- Two formed ASA hull halves, 8 mm thick, meet edge to edge along the bow of a small workboat. This part backs that seam from inside.
- Datum: the outer stem line, which leans 16° aft going up; heights count from the keel.
- The inner skin is a narrow rounded trough. 60 mm behind the stem line it is 26 mm from the centre plane near the top and 30 near the foot.
- Below 60 mm height another strap already covers the seam. Above that it is open to 650 mm.
- Load: knocks from driftwood and quays at 4 knots, which try to open the seam.
- It is in place before the hull halves close round it.
- 60 a year.

The bare seam has only the skin's 8 mm to glue on, and a knock on the bow tries to peel it open. A strap that wraps round the inside gives each half roughly 60 mm of bonded width in shear, some seven times as much.

It has to fill a rounded trough that changes width and curves into the forefoot, so a flat strip won't lie in it. I form it from ASA sheet to 4 mm in a hollow tool of the hull's own inner shape less the glue gap, so that the outside, which bonds, comes true. A plug pushes the sheet in first, to keep it from thinning at the nose. Then I trim the edges. The same plastic bonds with the same adhesive and grows equally with heat.

The outside stands 0.15 mm off the skin for the glue. The strap reaches back to 60 mm behind the stem line, and runs from the lower strap's edge at 60 mm up to 610 mm. Its open back leaves the trough shallow enough to form in one pull.

The model, in CadQuery:

```python
"""Stem strap, laid on its open back: x runs up along the stem, z forward.
The origin lies 60 mm square behind the stem line's point at keel height. The hull lines below keep the boat's own z, in which the keel lies at 30."""

import cadquery as cq
from math import copysign, cos, pi, radians, sin, sqrt, tan

WALL = 8
GLUE = 0.15
KEEL_Z = 30
SHEER_Z = 700
DECK_Z = 900
HULL_HALF, ENTRY, RUN_Y, RUN_TAPER, TRANSOM_Y = 141, (780, 1080), 2100, 0.32, 2780
BILGE = (250, 340, 470)  # height of the turn of the bilge at stem, midships and transom
RAKE, FOREFOOT_R, STEM_R = radians(16), 100, (27, 18)
DIAGONALS = [-840, -720, -600, -490, -400, -330, -275, -235, -205, -180, -155, -130, -105, -80, -55, -25, 10, 55, 110, 180, 270, 380, *range(510, 2900, 140)]
STRAP_T = 4
STRAP_DEPTH = 60


def inside(point, u, v, depth):
    """The point that lies depth under the surface point(u, v)."""
    along, round_ = point(u + 1e-4, v) - point(u - 1e-4, v), point(u, v + 1e-4) - point(u, v - 1e-4)
    return point(u, v) - along.normalized().cross(round_.normalized()).normalized() * depth


def hull_half_breadth(y, z):
    aft, up = (y - stem_y(z)) * cos(RAKE), z - KEEL_Z
    to_foot = cq.Vector(y - FOREFOOT_R, z - KEEL_Z - FOREFOOT_R, 0)
    in_foot = to_foot.x < 0 and to_foot.x * sin(RAKE) + to_foot.y * cos(RAKE) < 0
    edge = max(FOREFOOT_R - to_foot.Length if in_foot else min(aft, up), 0)
    fade = 1 - (1 - min(edge / FOREFOOT_R, 1)) ** 4
    high, aft_body = up / (SHEER_Z - KEEL_Z), (max(y - RUN_Y, 0) / (TRANSOM_Y - RUN_Y)) ** 2 / (1 + (max(y - TRANSOM_Y, 0) / 700) ** 2)
    entry = 1 - (1 - min(max(aft, 0) / (ENTRY[0] + (ENTRY[1] - ENTRY[0]) * high), 1)) ** 2.2
    reach = BILGE[1] + (BILGE[0] - BILGE[1]) * max(1 - y / ENTRY[1], 0) ** 2 + (BILGE[2] - BILGE[1]) * aft_body
    bilge = 1 - (1 - min(max(up, 0) / reach, 1)) ** 3.2
    return sqrt((HULL_HALF * entry * (1 - RUN_TAPER * aft_body) * bilge * fade) ** 2 + (STEM_R[0] + (STEM_R[1] - STEM_R[0]) * high) * FOREFOOT_R / 2 * fade)


def stem_y(z):
    return FOREFOOT_R - FOREFOOT_R / cos(RAKE) + (z - KEEL_Z - FOREFOOT_R) * tan(RAKE)


def hull_point(s, v):
    """s runs down the stem, round the forefoot and along the keel (0 where that begins); v along a diagonal, -1 to 1 from side to side."""
    swing = min(max(-s / FOREFOOT_R, 0), pi / 2 + RAKE)
    rise = max(-s - swing * FOREFOOT_R, 0)
    y = FOREFOOT_R * (1 - sin(swing)) + max(s, 0) + rise * sin(RAKE)
    z = KEEL_Z + FOREFOOT_R * (1 - cos(swing)) + rise * cos(RAKE)
    climb = (DECK_Z - z) * v * v * (0.25 + 0.75 * v * v)
    return cq.Vector(copysign(hull_half_breadth(y + climb, z + climb), v) if v else 0, y + climb, z + climb)


def canoe_body(inset):
    """The slender lower hull, inset under its skin."""
    sections = []
    for s in DIAGONALS:
        points = [inside(hull_point, s, k / 22, inset) for k in range(-22, 23)]
        if s in (DIAGONALS[0], DIAGONALS[-1]):
            end = cq.Plane(points[22], (1, 0, 0), (0, 1, -1))
            points = [p.projectToPlane(end) for p in points]
        sections.append(cq.Wire.assembleEdges([cq.Edge.makeSpline(points, parameters=list(range(45))), cq.Edge.makeLine(points[-1], points[0])]))
    return cq.Solid.makeLoft(sections)


STEM = cq.Plane(
    origin=(0, stem_y(KEEL_Z) + STRAP_DEPTH * cos(RAKE), KEEL_Z - STRAP_DEPTH * sin(RAKE)),
    xDir=(0, sin(RAKE), cos(RAKE)),
    normal=(0, -cos(RAKE), sin(RAKE)),
)  # the stem strap's own frame
STEM_STRAP_TOP = 640

to_strap = cq.Location(STEM).inverse
top = (STEM_STRAP_TOP - KEEL_Z) / cos(RAKE)
foot = (STRAP_DEPTH + GLUE) / cos(RAKE) + STRAP_DEPTH * tan(RAKE)  # the foot is cut level in the boat
reach = 100  # well clear of the stem

strap = (
    cq.Workplane("XZ")
    .polyline([(foot, 0), (top, 0), (top, reach), (foot - reach * tan(RAKE), reach)])
    .close()
    .extrude(200, both=True)
    .intersect(cq.Workplane(obj=canoe_body(WALL + GLUE).moved(to_strap)))
    .cut(cq.Workplane(obj=canoe_body(WALL + GLUE + STRAP_T).moved(to_strap)))
)

result = strap
```
